Where the cord enters a pool cleaner's sealed motor box, a rubber seal is squeezed round the stem of its plug. I need the threaded piece that does the squeezing, from below.

Heights are from the underside of the box. The hole there is tapped M20 x 1.5 for 10 mm. Above it lies the seal, with a loose steel washer, 11 x 18 x 1, between it and your part. The seal's lower nose hangs through the washer, tapering at 30° to the axis from 10.8 mm across down to 8.7. The cord is 7 mm thick and already has its 8 mm plug on, which must pass through. The plug's straight stem then stays in the seal and in your part. It is tightened after the plug is in, with a pin spanner from below, as the cord blocks the middle. The box goes 3 m deep in chlorinated water; 30,000 boxes a year.

The piece is round and threaded with a hole through it, so it is turned, threaded and parted off from acetal bar. That needs no unscrewing mould, and acetal can't corrode in its thread.

The bore is 8.6 mm, so the 8 mm plug passes with 0.3 mm all round. At the top it opens to 10.8 mm at 30° to the axis, matching the seal's nose: tightening presses the nose in on the plug's stem while the flat rim pushes the washer up. The washer slips, so the seal's body isn't twisted. The cone does turn against the nose, so the nose gets silicone grease first.

The plug is 11 mm long with 8 mm of M20 x 1.5 thread, about five turns. Its load is the squeeze of the rubber: even 500 N would shear the 7 mm of full thread, π x 18.4 x 7 / 2 = 202 mm², with only 2.5 MPa, and acetal bears over 40. Water at 0.3 bar only pushes the plug inward, with some 10 N. The lowest 3 mm is turned down to 17.8 mm, and 1 mm of it stays below the box. Two holes of 2.5 mm, 5 mm deep and 13 mm apart, take the spanner on either side of the cord.

The part in CadQuery (millimetres):

```python
"""Gland plug. M20 x 1.5, with a tapered seat and two holes for a pin spanner. The box's underside, at the hole, lies on z = 112."""

from math import radians, tan
import cadquery as cq


def turned(points):
    """A solid of revolution: points are (radius, z) about z."""
    return cq.Workplane("XZ").polyline(points).close().revolve(360, (0, 0, 0), (0, 1, 0))


STEP_Z = 112
GLAND_D = 20
PLUG_Z = (STEP_Z - 1, STEP_Z + 2, STEP_Z + 10)  # the gland plug: its face, the start of its thread, its seat
PLUG_BORE, PLUG_SEAT, SPANNER_R, SPANNER_D, SPANNER_L = 8.6, 10.8, 6.5, 2.5, 5

r, (face, start, seat) = GLAND_D / 2, PLUG_Z
cone = (PLUG_SEAT - PLUG_BORE) / 2 / tan(radians(30))
plug = turned([(PLUG_BORE / 2, face), (r - 1.1, face), (r - 1.1, start), (r, start), (r, seat - 1), (r - 1, seat), (PLUG_SEAT / 2, seat), (PLUG_BORE / 2, seat - cone)])
spanner_hole = turned([(0, face), (SPANNER_D / 2, face), (SPANNER_D / 2, face + SPANNER_L), (0, face + SPANNER_L + SPANNER_D * 0.3)])
for x in (SPANNER_R, -SPANNER_R):
    plug = plug.cut(spanner_hole.translate((x, 0, 0)))

result = plug
```
